- The end of a leg's rod, which grips a pivot under a moving plate. Datum: the pin's axis; z runs toward the rod.
- Pin: Ø19.98 mm, clamped over 70 mm between its head and its washer. It must not rattle in the fork.
- Between the cheeks: a bearing stack 45.92 mm wide, in a swinging head 44 mm wide whose farthest corner sweeps a radius of 58.3 mm. Its end rings stand out of the head, held only by felt, while the fork is pushed over.
- The head's housing begins 56 mm away on the +x side, so tools reach the pin only from the other side.
- Rod: Ø40, threaded inside M33 × 1.5, with its end face at z = 121.2 mm. A 1.2 mm shim, Ø33 × 40, lies on it. A set screw in the rod, 12 mm from its end, may bear on the fork.
- Load: 14 kN push, 9 kN pull.
- 60 a year, indoors.

Stud, stem and shoulder are round, so the fork is turned from C45 bar and then milled to 56 × 70 mm.

The slot is 46 mm wide, which leaves two 12 mm cheeks. In push the pin bears on each with 7 kN, over about 20 × 11.4 mm: 31 MPa. In pull each takes 4.5 kN beside the pin hole, on about 12 × 34 mm: 11 MPa. The slot's floor is 66 mm from the pin, with 12 mm corner radii, and clears the swinging head. Its mouth widens by 1 mm a side, so it slides over the loose rings.

Push goes through the Ø40 shoulder at 120 mm, 14,000 N on the 364 mm² inside its chamfer, or 38 MPa. Pull goes through the M33 stud. A 4 mm pilot centres it, and a plain Ø28 neck takes the rod's set screw without harm to the thread.

An M6 set screw in each cheek takes up the pin's play. They enter at 45° through the bevelled corner away from the housing. A shallow T is engraved on each cheek.

The model, in build123d:

```python
"""Upper fork."""

from math import cos, hypot, radians
from types import SimpleNamespace as Sizes
from build123d import *

METRIC = {
    4: Sizes(pitch=0.7, core=3.3, clear=4.5, head=7, key=3, bore=8),
    5: Sizes(pitch=0.8, core=4.2, clear=5.5, head=8.5, key=4, bore=9.5),
    6: Sizes(pitch=1, core=5, clear=6.6, head=10, key=5, bore=11),
    8: Sizes(pitch=1.25, core=6.8, clear=9, head=13, key=6, bore=15),
    10: Sizes(pitch=1.5, core=8.5, clear=11, head=16, key=8, bore=18),
    12: Sizes(pitch=1.75, core=10.2, clear=13.5, head=18, key=10, bore=20),
}
EDGE = 0.6  # lead-in on turned edges
PILOT = 0.05  # play of a centring spigot
PAD_PLATE = 22
GROUND = 0.5
PAD_T = PAD_PLATE - GROUND
B30208 = Sizes(name="30208", d=40, od=80, t=19.75, b=18, c=16, abutment=71, grams=(139, 281))
B30206 = Sizes(name="30206", d=30, od=62, t=17.25, b=16, c=14, abutment=55, grams=(68, 162))
FACE = 72
CAP_SPIGOT = 6
LOWER = Sizes(
    name="Lower", x=100, out=860, z=212, tilt=0,
    length=210, width=135, below=68, above=68, bevel=17, bearing=B30208,
    seal=(50, 72, 8), nut=(58, 11), cap_d=130, cap_t=10, dome_d=105, dome_h=33, cap_bore=74,
    cap_screw=5, cap_circle=117, cap_sunk=True,
    sole_w=426, sole_plate=PAD_PLATE, sole_t=PAD_T, sole_screw=12, sole_screw_l=40, rows=(-190, 0, 190), row_at=0, row_pitch=79, dowel_y=40,
    foot_screw=10, foot_screw_l=25, foot_pitch=(104, 150))
UPPER = Sizes(
    name="Upper", x=59, out=548, z=1268, tilt=25,
    length=126, width=98, below=53, above=49, bevel=15, bearing=B30206,
    seal=(40, 62, 7), nut=(45, 10), cap_d=96, cap_t=6, dome_d=79, dome_h=20, cap_bore=57.5,
    cap_screw=4, cap_circle=87.5, cap_sunk=False,
    sole_w=296, sole_plate=16, sole_t=15, sole_screw=8, sole_screw_l=25, rows=(-130, 130), row_at=5, row_pitch=31, dowel_y=20,
    foot_screw=8, foot_screw_l=20, foot_pitch=(76, 72))
for joint in (LOWER, UPPER):
    joint.tail = FACE + joint.length
    joint.middle = FACE + joint.length / 2
    joint.cups = (FACE + CAP_SPIGOT + joint.bearing.c, joint.tail - CAP_SPIGOT - joint.bearing.c)  # their backs
    joint.cones = (joint.cups[0] - joint.bearing.t, joint.cups[1] + joint.bearing.t)
    joint.shaft_end = joint.cones[1] + joint.nut[1] + 3
    joint.foot_holes = [(a * joint.foot_pitch[0] / 2, b * joint.foot_pitch[1] / 2) for a in (-1, 1) for b in (-1, 1)]
    joint.foot_dowels = [(a * joint.foot_pitch[0] / 2, 0) for a in (-1, 1)]
    joint.round_dowels, joint.slotted_dowels = ([(side * (joint.x + a * joint.foot_pitch[0] / 2), 0) for side in (-1, 1)] for a in (-1, 1))
    joint.sole_holes = [(x, joint.row_at + k * joint.row_pitch) for x in joint.rows for k in (-1, 0, 1)]
    joint.sole_dowels = [(x, joint.dowel_y) for x in (joint.rows[0], joint.rows[-1])]
PIN_D = 20
FORK_X, FORK_Y, FORK_D, FORK_TIP, FORK_CUT = 56, 70, 84, 28, 12
FORK_GAP, FORK_DEEP, FORK_R, FORK_LEAD = 46, 66, 12, 1
SEAM_Z, SEAM_L, SEAM_W, SEAM_DEEP = 46, 42, 1, 0.4  # the T on each cheek
FORK_CONE, FORK_SHOULDER, FORK_NECK, STEM_D = 62, 80, 52, 40
SET_MOUTH = (9, 5)
MOUNT_X = 80
MOUNT_Y = 66
STUD_D, STUD_Z, STUD_L, STUD_PILOT, STUD_NECK = 33, 120, 42, 4, (28, 18)  # the upper fork's stud
UP, DOWN = (Align.CENTER, Align.CENTER, Align.MIN), (Align.CENTER, Align.CENTER, Align.MAX)


def facing(point, way):
    return Plane(origin=point, z_dir=way).location


def drilled(places, d, depth):
    with Locations(*places):
        Cylinder(d / 2, depth, align=DOWN, mode=Mode.SUBTRACT)


def tapped(places, size, depth, through=False):
    """A thread at its major diameter; a blind one is drilled three pitches deeper."""
    drilled(places, size, depth)
    if not through:
        drilled(places, METRIC[size].core, depth + 3 * METRIC[size].pitch)


def chamfered(section):
    """Points (diameter, z) of a turned section; a third number on a point breaks that corner."""
    points = []
    for k, (d, z, *cut) in enumerate(section):
        if not cut:
            points.append((d, z))
            continue
        for other in (section[k - 1], section[(k + 1) % len(section)]):
            share = cut[0] / hypot((other[0] - d) / 2, other[1] - z)
            points.append((d + (other[0] - d) * share, z + (other[1] - z) * share))
    return points


def half_section(section):
    return Plane.XZ * Face(Wire.make_polygon([(d / 2, z) for d, z in chamfered(section)]))


def outline(points, plane=Plane.XY, inset=0):
    """A face through points (x, y); a third number rounds that corner."""
    face = Face(Wire.make_polygon([p[:2] for p in points]))
    for x, y, *radius in points:
        if radius and radius[0]:
            face = face.fillet_2d(radius[0], [face.vertices().sort_by_distance((x, y, 0))[0]])
    if inset:
        face = Face(face.outer_wire().offset_2d(-inset))
    return plane * (face if face.normal_at().Z > 0 else -face)


def turned(section):
    with BuildPart() as piece:
        revolve(half_section(section), Axis.Z)
    return piece.part


FORK_BODY = [(0, -FORK_TIP), (FORK_D, -FORK_TIP), (FORK_D, FORK_CONE), (FORK_NECK, FORK_SHOULDER), (STEM_D, FORK_SHOULDER)]
UPPER_FORK_SECTION = FORK_BODY + [(STEM_D, STUD_Z, 0.3), (STUD_D - PILOT, STUD_Z), (STUD_D - PILOT, STUD_Z + STUD_PILOT), (STUD_NECK[0], STUD_Z + STUD_PILOT),
                                  (STUD_NECK[0], STUD_Z + STUD_NECK[1]), (STUD_D, STUD_Z + STUD_NECK[1]), (STUD_D, STUD_Z + STUD_L, 1.2), (0, STUD_Z + STUD_L)]
FORK_SLOT = [(-FORK_GAP / 2, -FORK_TIP), (FORK_GAP / 2, -FORK_TIP), (FORK_GAP / 2, FORK_DEEP, FORK_R), (-FORK_GAP / 2, FORK_DEEP, FORK_R)]
FORK_MOUTH = [(-FORK_GAP / 2 - FORK_LEAD, -FORK_TIP), (FORK_GAP / 2 + FORK_LEAD, -FORK_TIP), (FORK_GAP / 2, FORK_LEAD - FORK_TIP), (-FORK_GAP / 2, FORK_LEAD - FORK_TIP)]
FORK_SIDE = [(-FORK_X / 2, FORK_SHOULDER), (-FORK_X / 2, FORK_CUT - FORK_TIP), (FORK_CUT - FORK_X / 2, -FORK_TIP),
             (FORK_X / 2 - FORK_CUT, -FORK_TIP), (FORK_X / 2, FORK_CUT - FORK_TIP), (FORK_X / 2, FORK_SHOULDER)]
LOWER.set_way, UPPER.set_way = Vector(-1, 0, 0), Vector(-1, 0, -1).normalized()  # the pin's set screws face away from the housing
LOWER.set_deep, UPPER.set_deep = FORK_X / 2, (FORK_X - FORK_CUT) / 2 / cos(radians(45))
CHEEKS = [side * (FORK_GAP + FORK_Y) / 4 for side in (-1, 1)]


def set_screw_mouths(j):
    return [facing(j.set_way * j.set_deep + Vector(0, y, 0), j.set_way) for y in CHEEKS]


def fork(j, section):
    """The pin crosses along y; z runs toward the stem."""
    with BuildPart() as piece:
        revolve(half_section(section), Axis.Z)
        with BuildPart(mode=Mode.INTERSECT):
            extrude(outline(FORK_SIDE, Plane.XZ), FORK_Y / 2, both=True)
            with Locations((0, 0, FORK_SHOULDER)):
                Box(MOUNT_X, MOUNT_Y, STUD_Z, align=UP)
        extrude(outline(FORK_SLOT, Plane.YZ), FORK_D, both=True, mode=Mode.SUBTRACT)
        extrude(outline(FORK_MOUTH, Plane.YZ), FORK_D, both=True, mode=Mode.SUBTRACT)
        drilled([facing((0, FORK_Y / 2, 0), (0, 1, 0))], PIN_D, FORK_Y)
        with BuildSketch(Plane.XZ.offset(FORK_Y / 2), Plane.XZ.offset(-FORK_Y / 2)):
            Rectangle(SEAM_W, SEAM_Z, align=(Align.CENTER, Align.MIN))
            with Locations((0, SEAM_Z)):
                SlotCenterToCenter(SEAM_L, SEAM_W)
        extrude(amount=SEAM_DEEP, both=True, mode=Mode.SUBTRACT)
        for side in (-1, 1):
            with Locations(facing((0, side * FORK_Y / 2, 0), (0, side, 0))):
                Cone(PIN_D / 2, PIN_D / 2 + EDGE, EDGE, align=DOWN, mode=Mode.SUBTRACT)
        tapped(set_screw_mouths(j), 6, j.set_deep, through=True)
    return piece.part


with BuildPart() as piece:
    add(fork(UPPER, UPPER_FORK_SECTION))
    wide, deep = SET_MOUTH
    with Locations(*set_screw_mouths(UPPER)):
        add(turned([(0, 0), (wide, 0), (wide, -deep), (0, -deep - 0.3 * wide)]), mode=Mode.SUBTRACT)

result = piece.part
```
